Four of these hold a motorised camera unit down on its base. Heights are from the top face of the base's 5.5 mm aluminium flange.

- Flange: hole 6.0 mm, opened to 8.0 mm over the lowest 1 mm. The part stays in it for good, and nothing may project below the flange.
- Unit's casting, 0 to 8 mm: holes with chamfered mouths, 6.0 mm at two of the four and 6.2 mm at the others. In the 6.0 mm holes the part locates the unit with 0.1 mm of play; it must enter easily by hand.
- Latch plate, 8 to 10 mm: greased stainless sheet. The part enters through a 6.4 mm hole; the plate then slides, a 3.6 mm slot closes round the part, and 1 in 8 ramps wedge under it at 9.76 mm. The part may add ±0.04 mm to that height, measured from where it bears on the step in the flange's hole; the step's own place adds another ±0.04 mm.

Space is free up to 20 mm. The worst upward pull is 360 N on one part. Owners change bases often, outdoors. 12,000 a year.

The pull has to pass through a 3.6 mm slot, so the neck is 3 mm: 360 N / 7.07 mm² = 51 MPa. The ramps touch only the leading edge of the head's flat underside, 1.88 mm off the axis, so the neck also bends: 360 N × 1.88 mm / 2.65 mm³ = 255 MPa, which makes 306 MPa in all. 420 at 48 HRC yields at about 1300 MPa, so the neck holds. It starts 0.5 mm below the plate. Above it a head of 5.8 mm passes both the 6.0 and 6.4 mm holes; its top is chamfered 0.7 mm to find them, and its underside 0.3 mm to ride up the ramps.

At the foot a 7.6 × 1 mm collar lies in the counterbore, flush with the flange. It takes the pull and sets the head's height, so the press fit of 6.03 mm only has to keep the pin in place.

From 0.2 mm below the flange's face, a 3 mm land of 5.9 mm gives the 0.1 mm of play. The shank beyond it drops to 5.8 mm, so only the land locates.

Stainless on stainless galls, so I use 420, turned in one chucking, hardened to 48 HRC, then ground on seat and land.

CAD program (CadQuery, mm):

```python
"""Lock pin. Pressed into the base's flange from below, up to its collar, which sets the head's height and takes the latch's pull.

The solid's z = 0 is the collar's underside, 5.5 mm below the flange's top face. In the constants that end in _Z, that top face is at 3.
"""

import math
import cadquery as cq

BASE_SEAT_Z = 3
LOCK_TURN = 8.4
LATCH_Z = 11
LATCH_T = 2
PIN_R = 33
PIN_D = 6
PIN_PRESS = 0.03
PIN_PLAY = 0.1
PIN_LAND = 3
PIN_HEAD_D = 5.8
PIN_HEAD_H = 2.2
PIN_CHAMFER = 0.3
PIN_NECK_D = 3
PIN_COLLAR_D = 7.6
PIN_COLLAR_T = 1
KEYHOLE_W = 3.6
RAMP_SLOPE = 1 / 8
RAMP_END = 6.2
BASE_FLANGE_T = 5.5
RING_UNDER_Z = BASE_SEAT_Z - BASE_FLANGE_T
KEYHOLE_RUN = PIN_R * math.sin(math.radians(LOCK_TURN / 2))
RAMP_CONTACT = KEYHOLE_RUN + math.sqrt((PIN_HEAD_D / 2 - PIN_CHAMFER) ** 2 - (KEYHOLE_W / 2) ** 2)
PIN_HEAD_Z = LATCH_Z + LATCH_T - (RAMP_END - RAMP_CONTACT) * RAMP_SLOPE


def profile(*points):
    """A half section (radius, height) to revolve about z."""
    return cq.Workplane("XZ").polyline(points).close()


def pin_outline():
    """Radius and height from the head's top to the collar's underside: head, neck, shank, the land that clocks the base, press seat and collar."""
    head, neck, land, seat, collar = PIN_HEAD_D / 2, PIN_NECK_D / 2, (PIN_D - PIN_PLAY) / 2, (PIN_D + PIN_PRESS) / 2, PIN_COLLAR_D / 2
    under, root, face = PIN_HEAD_Z - RING_UNDER_Z, LATCH_Z - 0.5 - RING_UNDER_Z, BASE_FLANGE_T - 0.2
    return [(head - 0.7, under + PIN_HEAD_H), (head, under + PIN_HEAD_H - 0.7), (head, under + PIN_CHAMFER), (head - PIN_CHAMFER, under), (neck, under), (neck, root), (head, root),
            (head, face + PIN_LAND + 0.5), (land, face + PIN_LAND), (land, face), (seat, face), (seat, PIN_COLLAR_T), (collar, PIN_COLLAR_T), (collar, 0)]


result = profile((0, pin_outline()[0][1]), *pin_outline(), (0, 0)).revolve(360, (0, 0, 0), (0, 1, 0))
```
